We need one side panel for a tall bathroom cabinet, 4,000 a year, two per cabinet, ideally one piece for left and right. Heights are from the floor, depths from its front edge.

Posts meet it at depths 0 and 314. Their bolts stand 34 mm into each edge at heights 370, 726, 1111 and 1496, their dowels at 402, 930 and 1464. The top lies at 1555, with bolts 80 and dowels 48 either side of mid-depth.

On the inner face:
- fixed shelf, height 752.5: bolts 80 and dowels 48 either side of mid-depth
- front rail, its underside at 310, axis 317.5: bolt at depth 33, dowel at 57
- shelf pins, 5 mm: 106 either side of mid-depth, 1095 to 1223 in steps of 32
- hinge plates at depth 37: screws 16 above and below 868 and 1376
- drawer slides at 409 and 631: screws at 37, 85 and 197

Its worst load is 100 N from a tugged drawer, in damp air.

The posts fix the depth at 314 mm and the top fixes the upper end. I let the panel run down to 305 mm, just below the front rail, which makes it 1,250 mm high.

It is edge-glued pine with upright grain, so its height hardly changes in damp air and the hinges and slides keep their levels. The load is slight. The fittings set the thickness: cam housings need 12 mm bores, and 15 mm leaves 3 mm behind them. The bolt and dowel holes run in from the edges on the mid-plane, 7.5 mm below the inner face.

Every front hole is repeated at the rear. Turned round, the same board becomes the other side, so the works bores and stocks one part. The price is some unused holes. All the face holes are bored from the inner face, so the outside stays clean; only the edge holes need a jig.

The part in FreeCAD (millimetres):

```python
"""Side. Bored alike at front and rear, so that it serves left and right.

x counts from mid-depth, y from the floor; the inner face lies at z = 0.
"""

import FreeCAD as App
import Part
from FreeCAD import Vector

HEIGHT = 1570
T = 15
SIDE_W = 314
SIDE_H = 1250
FRONT_Y = -SIDE_W / 2
TOP_Z = HEIGHT - T
SIDE_Z = TOP_Z - SIDE_H
APRON_RAIL_Z = 310
FIXED_Z = 745
SYSTEM_D, SYSTEM_PITCH, SYSTEM_DEPTH = 5, 32, 12.5
PIN_Y = 106
PIN_Z = 1095
PIN_ROWS = 5
PIN_IN = 8
AXIS = T / 2  # below the bored face
CAM_D, CAM_DEPTH, CAM_SET = 15, 12, 34
BOLT_HOLE = 7
BOLT_PILOT = 3.5
DOWEL_D, DOWEL_L, SEAT = 6, 30, 9
POST_CAMS, POST_DOWELS = (370, 726, 1111, 1496), (402, 930, 1464)  # heights of the cams and of the dowels
PANEL_CAM, PANEL_DOWEL = 80, 48  # top and fixed shelf, from the middle
RAIL_CAM = 18
RAIL_DOWEL = 42
BLIND = T - 3  # depth of pilot holes
HINGE_ZS = (868, 1376)
PLATE_Y = 37
SLIDE_ZS = (631, 409)
SLIDE_SCREWS = [37 + k * SYSTEM_PITCH for k in (0, 1.5, 5)]  # 32 mm system, from the side's front edge
BOTH = (-1, 1)

PANEL_FITTINGS = (-PANEL_CAM, PANEL_CAM), (-PANEL_DOWEL, PANEL_DOWEL)


def bore(d, depth, places, direction=Vector(0, 0, -1)):
    return [Part.makeCylinder(d / 2, depth, Vector(*place), direction) for place in places]


def bore_edge(body, direction, cams, dowels):
    """Holes for bolts and dowels in the edge."""
    body = body.cut(bore(BOLT_HOLE, CAM_SET, cams, direction))
    return body.cut(bore(DOWEL_D, DOWEL_L - SEAT + 1, dowels, direction))


def bore_seats(body, bolts, dowels):
    """The other half of a joint: pilots for the bolts and seats for the dowels."""
    return body.cut(bore(BOLT_PILOT, BLIND, bolts)).cut(bore(DOWEL_D, SEAT, dowels))


side = Part.makeBox(SIDE_W, SIDE_H, T, Vector(FRONT_Y, SIDE_Z, -T))

# Cam bores in the face
side = side.cut(bore(CAM_D, CAM_DEPTH, [(s * (SIDE_W / 2 - CAM_SET), z, 0) for s in BOTH for z in POST_CAMS]))
side = side.cut(bore(CAM_D, CAM_DEPTH, [(y, TOP_Z - CAM_SET, 0) for y in PANEL_FITTINGS[0]]))

for s in BOTH:
    side = bore_edge(
        side,
        Vector(-s, 0, 0),
        *[[(s * SIDE_W / 2, z, -AXIS) for z in zs] for zs in (POST_CAMS, POST_DOWELS)],
    )
side = bore_edge(side, Vector(0, -1, 0), *[[(y, TOP_Z, -AXIS) for y in ys] for ys in PANEL_FITTINGS])

side = bore_seats(side, *[[(y, FIXED_Z + AXIS, 0) for y in ys] for ys in PANEL_FITTINGS])
side = bore_seats(
    side,
    *[[(s * (FRONT_Y + T + y), APRON_RAIL_Z + AXIS, 0) for s in BOTH] for y in (RAIL_CAM, RAIL_DOWEL)],
)

pins = [(s * PIN_Y, PIN_Z + k * SYSTEM_PITCH, 0) for s in BOTH for k in range(PIN_ROWS)]
hinges = [(s * (FRONT_Y + PLATE_Y), z + k * SYSTEM_PITCH / 2, 0) for s in BOTH for z in HINGE_ZS for k in BOTH]
slides = [(s * (FRONT_Y + y), z, 0) for s in BOTH for y in SLIDE_SCREWS for z in SLIDE_ZS]
side = side.cut(bore(SYSTEM_D, PIN_IN, pins))
side = side.cut(bore(SYSTEM_D, SYSTEM_DEPTH, hinges + slides))

result = side.removeSplitter()
Part.show(result)
```
